Needed: the piece under the head of an M4 screw that clamps a vacuum gate's tab inside a shaft's fork. It must press on the tab itself, through the fork's cheek, and centre it.

Depths are from the fork's outer skin along the screw. The cheek is 5.7 mm thick, with an 8 mm hole opened to 9.2 mm for the first 2.8 mm. The clamped tab's face lies at 6 mm. It has a 120 degree countersink, 7.8 mm wide, broken on one side by a 4.5 mm slot. The tab's end is thinned by 1.15 mm on this face, with a 30 degree slope.

The screw head is 7 mm wide. Clamping force is about 2 kN. When the screw is slack the piece must stay out of the tab's way as it slides in. Dry, 1e-9 mbar, 150 °C bake; 800 a year.

This is a small stepped plunger rather than a flat washer. A 7.8 mm shank slides in the 8 mm hole, and its tip is a 120 degree cone, 7.8 down to 6 mm, that seats 0.5 mm deep in the tab. The slot takes about a quarter of the cone's 19.5 mm², so 2 kN presses with roughly 130 MPa, which an aluminium tab can bear.

A 9 mm collar sits in the wider bore. Clamped, it is 0.3 mm off the floor, so all the force reaches the tab. Slack, it lands there, and the tip stands only 0.8 mm past the tab's face plane. The tab's end is thinned by more than that, so its slope pushes the washer back.

Above the collar it tapers to the 7 mm of the screw head. The bore is 4.2 mm. Turned from 316L, tumbled and electropolished.

The part in CadQuery (millimetres):

```python
"""Conical washer."""

import math
import cadquery as cq

TAB_T = 6
RAMP = math.tan(math.radians(30))  # of the tabs' lead-ins and the washers' cones
CONE_D = 7.8
CONE_TIP = 6
CONE_BORE = 4.2
CONE_H = (CONE_D - CONE_TIP) / 2 * RAMP
COLLAR_D, COLLAR_L, COLLAR_TOP, COLLAR_TAPER = 9, 2.5, 7, 1.5
HEAD_D = 18
CHEEK = (HEAD_D - TAB_T) / 2

washer = (
    cq.Workplane("XZ")
    .polyline(
        [
            (CONE_BORE / 2, -CHEEK - CONE_H),
            (CONE_TIP / 2, -CHEEK - CONE_H),
            (CONE_D / 2, -CHEEK),
            (CONE_D / 2, -COLLAR_L),
            (COLLAR_D / 2, -COLLAR_L),
            (COLLAR_D / 2, -COLLAR_TAPER),
            (COLLAR_TOP / 2, 0),
            (CONE_BORE / 2, 0),
        ]
    )
    .close()
    .revolve(360, (0, 0, 0), (0, 1, 0))
)

result = washer
```
